The gears of a trailer jack sit in the top of a square steel tube, which this piece closes against rain and dirt. It must come off for service. The tube is 100 mm wide, up to 0.3 mm more, with corners of about 8 mm radius and 0.07 mm of paint.

With the tube's top edge as datum, M4 threads lie 7 mm down in the left and right walls, two in each, 24 mm either side of the middle. Bushing flanges on the same walls reach up to 22 mm below the edge. Whoever folds the crank upward lays it on the top, with a few kilograms. It stands outdoors in road salt, and 4,000 a year are needed.

Rain should run off without meeting a seam, so the cap is one drawn piece with a skirt outside the tube. Drawing steel DC01, 1.2 mm thick, forms well and bears the crank's weight.

The skirt has 0.4 mm of play a side. The largest painted tube takes about 0.22 mm of that. The inside corners have a 6.5 mm radius, tighter than the tube's 8 mm, so they do not bind on a squarer tube. The outside is 103.2 mm.

The cap is 18 mm high. Its skirt ends 14.7 mm below the tube's edge, past the screws and clear of the bushings. The top's inside stands 2.1 mm above the tube, where its 3 mm radius takes only 0.14 mm of the play.

Four 5 mm holes give the M4 screws 1 mm of play. They are pierced after drawing and trimming, since the draw would move them. Powder coat follows.

The model, in FreeCAD:

```python
"""Cap."""

import FreeCAD as App
import Part
from FreeCAD import Vector

OUTER = 100
CAP_T, CAP_H, CAP_R, CAP_TOP = 1.2, 18, 3, 697.3
CAP_PLAY, CAP_CORNER = 0.4, 6.5  # it passes over a coated tube at its largest and squarest
CAP_W = OUTER + 2 * (CAP_PLAY + CAP_T)
CAP_SCREW_HOLE = 5
CAP_SCREW_Y = 24
CAP_SCREW_Z = 687


def cap_form(grow, height):
    """The room inside the cap, grown outward; the cap's top lies at z = 0."""
    size = CAP_W - 2 * (CAP_T - grow)
    top = grow - CAP_T
    form = Part.makeBox(size, size, height + top, Vector(-size / 2, -size / 2, -height))
    upright = [e for e in form.Edges if abs(e.Vertexes[0].Z - e.Vertexes[-1].Z) > 1e-6]
    form = form.makeFillet(CAP_CORNER + grow, upright)
    rim = [e for e in form.Edges if all(abs(v.Z - top) < 1e-6 for v in e.Vertexes)]
    return form.makeFillet(CAP_R + grow, rim)


screw_holes = [
    Part.makeCylinder(
        CAP_SCREW_HOLE / 2,
        CAP_W,
        Vector(-CAP_W / 2, y, CAP_SCREW_Z - CAP_TOP),
        Vector(1, 0, 0),
    )
    for y in (-CAP_SCREW_Y, CAP_SCREW_Y)
]

cap = cap_form(CAP_T, CAP_H).cut(cap_form(0, CAP_H)).cut(screw_holes)

result = cap
Part.show(result)
```
